A 10 L disinfectant tank, 416 mm wide and 11 kg when full, stands on a shelf at the back of a cart with a lip behind it, and needs something to stop it sliding forward when the brake drops in on a cart without water, at up to 0.6 g, about 65 N. The upright plates on both sides have inner faces 424.8 mm apart and clearance holes for M6, 37 mm ahead of the tank's front face and 20 mm above the shelf. On that front face is a 40 mm round sensor boss, centred 60 mm above the shelf, and spilled disinfectant must be expected; 100 are needed a year.

A band across the tank's foot does the job, with an ear bent forward at each end to reach the side plates' holes. It is 2 mm S235, laser-cut, bent and powder coated.

The band is 34 mm high, centred on the holes. It therefore spans 3 to 37 mm above the shelf: spills run out below, and the sensor boss starts 3 mm above it. It stands 1 mm off the tank, so the tank drops in freely.

Spread evenly, 65 N over 424 mm gives 3.4 Nm and about 150 MPa. In practice the band bows slightly and the wide tank then bears near the corners, where the ears hold it.

The ears are 50 mm long and carry pressed-in M6 nuts, so the screws go in from outside, with no spanner behind the tank. Over the ears it measures 424 mm, leaving 0.4 mm a side for paint.

CAD program (build123d, mm):

```python
"""Can fence. Holds the disinfectant tank against the shelf's lip; only its screws show.

x runs forward from the rear axle and z up from the ground: the shelf's top is at z = 285, the tank's front face at x = -31.
"""

from build123d import *

COVER_T = 1.2
FRAME_T = 2
PLATE_T = 3
UPRIGHT_T = 4
BEND_R = {COVER_T: 1.5, FRAME_T: 2.5, PLATE_T: 3.5, UPRIGHT_T: 5}
CLINCH_HOLE = {4: 5.4, 5: 6.4, 6: 8.7}
NEST_PLAY = 0.4  # a side, between coated pieces that go into each other
BODY_Y = 212
REAR_IN = BODY_Y + NEST_PLAY
REAR_Y = REAR_IN + PLATE_T
FENCE_SCREW = (6, 305)
SHELF_X0 = -174
CAN_L = 140
CAN_PLAY = 1
CAN_X = SHELF_X0 + FRAME_T + CAN_PLAY + CAN_L / 2


def outline(*corners):
    """A closed sketch through (x, y) or (x, y, radius)."""
    with BuildSketch() as sketch:
        Polygon(*[c[:2] for c in corners], align=None)
        for x, y, r in [c for c in corners if len(c) == 3]:
            fillet(sketch.vertices().sort_by_distance((x, y, 0))[0], r)
    return sketch.sketch


def strip(t, *line):
    """The section of bent sheet: one face runs along line, and the metal lies to its left."""
    ways = [(Vector(b) - Vector(a)).normalized() for a, b in zip(line, line[1:])]
    near, far = [], []
    for point, before, after in zip(line, ways[:1] + ways, ways + ways[-1:]):
        across = Vector(-before.Y - after.Y, before.X + after.X) * (t / (1 + before.dot(after)))
        turn = before.cross(after).Z
        radii = [(), ()] if abs(turn) < 1e-9 else [(BEND_R[t] + t,), (BEND_R[t],)][::1 if turn > 0 else -1]
        near.append((*point, *radii[0]))
        far.append((point[0] + across.X, point[1] + across.Y, *radii[1]))
    return outline(*near, *far[::-1])


def circles(d, *centres):
    with BuildSketch() as sketch:
        with Locations(*centres):
            Circle(d / 2)
    return sketch.sketch


def cut(plane, sketch, depth=10):
    """Takes the sketch out of the piece, to that depth on both sides of the plane."""
    extrude(plane * sketch, amount=depth, both=True, mode=Mode.SUBTRACT)


def at_y(y): return Plane.XZ.offset(-y)


def at_z(z): return Plane.XY.offset(z)


x0, x1 = CAN_X + CAN_L / 2 + CAN_PLAY, FENCE_SCREW[0] + 14
with BuildPart() as fence:
    extrude(at_z(FENCE_SCREW[1] - 17) * strip(FRAME_T, (x1, BODY_Y), (x0, BODY_Y), (x0, -BODY_Y), (x1, -BODY_Y)), amount=34)
    cut(at_y(0), circles(CLINCH_HOLE[6], FENCE_SCREW), REAR_Y)

result = fence.part
```
